- Senses contact at the rear of a passenger robot, round both corners, and will be trodden on by people stepping aboard.
- Datum: the robot's middle, and the floor.
- Two sprung sliders hold it, one on each side, and let it move 6 mm forward to trip a switch. Each has a saddle for an 18 mm round, centred 293 mm out, 387 mm behind and 107 mm high, with an M5 screw from outside. The sliders float 2.5 mm sideways.
- Body: side walls 280 mm out, rear face 472 mm behind. The upright corners between them are rounded off, and lie 11 mm in from both at their middle.
- Four steel rests with tops 97.8 mm high stand 72 and 216 mm to each side of the middle.
- Load: 1,200 N down in the middle.
- At most 700 mm wide overall.
- One per robot, 100 a year.

The sliders' saddles ask for an 18 mm round, and one bent tube covers the rear and both corners without a joint. With 2 mm of wall its section modulus is 363 mm³. A foot in the middle stands between two rests 144 mm apart: 1,200 x 144 / 4 / 363 = 119 MPa, half the yield of S235. The tube runs 0.2 mm above the rests, so it slides freely until someone treads on it.

The cross run lies 492 mm behind the middle. Its inner side is 11 mm off the body and still 5 mm off when pressed. The legs pass the walls with 4 mm to spare, which covers the sideways float. Both corners have the same 50 mm radius, so one bending die does. 60 mm is too large: fully pressed, such a bend clears the body's rounded corner by less than 1 mm, and with 2.5 mm of float toward the body it runs about 1 mm into it. 50 mm leaves at least 1.5 mm all round.

The legs run 14 mm past the screws. Each has a 5.5 mm cross hole, drilled in a jig after bending so that the holes line up. Powder coating follows. Over all it is 604 mm wide.

CAD program (CadQuery, mm):

```python
"""Rear bumper. The origin lies midway between its two screw holes, at the middle of the tube's height; y runs to the robot's rear, z up."""

import cadquery as cq

CLEAR = {2: 2.4, 3: 3.4, 4: 4.5, 5: 5.5, 6: 6.6, 8: 9}  # ISO 273 medium clearance holes
BUMPER_D, BUMPER_WALL, BUMPER_X, BUMPER_R, BUMPER_TAIL = 18, 2, 293, 50, 14  # the bends clear the body's corners when pressed
BUMPERS = {"Rear": (-1, -387, -492, 107), "Front": (1, 297, 412, 176)}


def bumper_leg(end):
    """From a bumper's open ends to its cross run."""
    _, stub_y, run_y, _ = BUMPERS[end]
    return abs(run_y - stub_y) + BUMPER_TAIL


end = "Rear"

run = bumper_leg(end) - BUMPER_TAIL
path = (
    cq.Workplane("XY")
    .moveTo(-BUMPER_X, -BUMPER_TAIL)
    .lineTo(-BUMPER_X, run - BUMPER_R)
    .tangentArcPoint((BUMPER_R, BUMPER_R))
    .lineTo(BUMPER_X - BUMPER_R, run)
    .tangentArcPoint((BUMPER_R, -BUMPER_R))
    .lineTo(BUMPER_X, -BUMPER_TAIL)
)
bumper = (
    cq.Workplane("XZ", origin=(-BUMPER_X, -BUMPER_TAIL, 0))
    .circle(BUMPER_D / 2)
    .circle(BUMPER_D / 2 - BUMPER_WALL)
    .sweep(path)
    .cut(cq.Workplane("YZ").circle(CLEAR[5] / 2).extrude(1.5 * BUMPER_X, both=True))
)

result = bumper
```
